A loose lid closes the top of a gas burner's head and turns the flame outward through slots in the head's rim. The cook lifts it off to wash it. Heights are from the top of that rim.

- Rim: 52.4 outside and 47.8 inside, with 24 open-topped slots, 5.5 deep.
- The lid must find its own centre and cover the slots from above without blocking them.
- Spark electrode: its tip is 30 from the burner's axis and about 7 below the rim's top. The spark has to jump to the head, 3.5 away, and not to the lid.
- Pans stand 14.8 above the rim.
- About 420 °C, with boiled-over food and scouring.
- No fastening; it has to stay on by its weight.
- Four per cooker, 400,000 a year.

At 420 °C, with salt and scouring, vitreous enamel on steel is the right surface. I press the lid from 1 mm DC01 sheet, which gives it weight enough to lie still.

A flat brim rests on the rim and closes the slots from above. It is 58 mm across, so it overhangs the rim by 2.8 mm and sheds spills past the slots. The electrode's tip stays over 6 mm below it, and the spark takes the shorter way to the head.

Inside the rim a ring-shaped bead dips 2 mm below the brim's underside. Its sloping flank guides the lid to the centre, and the slots keep most of their 5.5 mm depth open behind it. The middle rises 0.5 mm above the brim, far below the pans.

The bends have generous radii, which the press needs and which keep the enamel from chipping. The lid is round, so it fits in any position.

The part in CadQuery (millimetres):

```python
"""Small cap."""

import cadquery as cq

SMALL_CROWN = 53
CAP_T = 1
CAP_BEAD = 2


def turned(*profile):
    """A round body about z, from its (radius, z) corners."""
    return cq.Workplane("XZ").polyline(profile).close().revolve(360, (0, 0, 0), (0, 1, 0))


def skin(form, t):
    """The sheet that a press lays just inside a form, open at the form's back."""
    return form.faces("<Z").shell(-t)


def cap_form(crown_d):
    """A flat brim lies on the crown and leaves its ports clear; a bead inside the ring of ports centres it."""
    r, low = crown_d / 2, CAP_T - CAP_BEAD
    form = turned((0, -6), (r + 8, -6), (r + 8, CAP_T), (r - 3.4, CAP_T), (r - 5.4, low), (r - 8.4, low), (r - 13, CAP_T + 0.5), (0, CAP_T + 0.5))
    return form.edges("%CIRCLE").filter(lambda e: e.radius() < r).fillet(3)


crown_d = SMALL_CROWN

result = skin(cap_form(crown_d), CAP_T).intersect(cq.Workplane("XY").cylinder(8, crown_d / 2 + 2.5))
```
